The lift of a warehouse robot has nine joints of one kind, in which a bushed link swings beside a lever or crank. One pin should serve them all: 13,500 a year.

From the back face of the lever:
- 0 to 18 mm: lever or crank, steel, with a 20 mm bore. The pin must not turn in it. Round the bore there is a free flat face of 28 mm diameter.
- 18 to 19.6 mm: flange of the link's bush, and play.
- 19.6 to 35.6 mm: the link, with a PTFE-lined bush of 20 mm bore and 15 mm length. It must stay on with about 0.5 mm of end play.

The worst joint pushes with 12 kN, square to the pin, at every full lift. Links go on from the side away from the lever.

This pin stands out from the lever like a peg, so bending decides. The link's middle is 9.6 mm from the lever's face: 12 kN x 9.6 mm = 115 N m, or 147 MPa at 20 mm diameter. That suits quenched and tempered 42CrMo4 under a repeated load. The bush sees 12,000 / (20 x 15) = 40 MPa.

I turn it from bar. A head of 26 x 3 mm sets the depth. The first 18 mm are 0.04 mm over size and press into the lever, so the pin cannot turn. The rest is 0.04 mm under size, induction hardened and ground for the bush.

A standard circlip in a 1.3 mm groove, 36.1 mm from the head, leaves the link its 0.5 mm. The groove lies beyond the load, where there is no bending. The tip goes on only 2.5 mm and is chamfered, to lead into the bore and the bush.

CAD program (build123d, mm):

```python
"""Link pin."""

from build123d import *

PLATE, LEVER_T = 16, 18  # thickness of the link, and of the lever or crank at the pin
BUSH_WALL = 1.5
SIDE_PLAY, RUN_FIT, PRESS_FIT = 0.1, 0.04, 0.04
PLATE_PLAY = 0.5  # along the pin, between the link and the circlip
PIN_D = 20
PIN_HEAD = (26, 3)
PIN_GROOVE = (19, 1.3)
PIN_TIP = 2.5
STEP = SIDE_PLAY + BUSH_WALL  # from a lever's face to its link's
PIN_GRIP = LEVER_T + STEP + PLATE + PLATE_PLAY


def turned(*profile):
    """A solid of revolution about z through points (radius, z)."""
    with BuildPart() as body:
        with BuildSketch(Plane.XZ):
            Polygon(*profile, align=None)
        revolve(axis=Axis.Z)
    return body.part


def link_pin_profile():
    """From the tip; the head bears on z = 0, and the length next to it is a press fit."""
    run, press, groove, head = (PIN_D - RUN_FIT) / 2, (PIN_D + PRESS_FIT) / 2, PIN_GROOVE[0] / 2, PIN_HEAD[0] / 2
    land = -PIN_GRIP - PIN_GROOVE[1]
    tip = land - PIN_TIP
    shank = [(0, tip), (run - 0.5, tip), (run, tip + 0.9), (run, land), (groove, land), (groove, -PIN_GRIP), (run, -PIN_GRIP), (run, -LEVER_T)]
    return shank + [(press, -LEVER_T), (press, 0), (head, 0), (head, PIN_HEAD[1]), (0, PIN_HEAD[1])]


result = turned(*link_pin_profile())
```
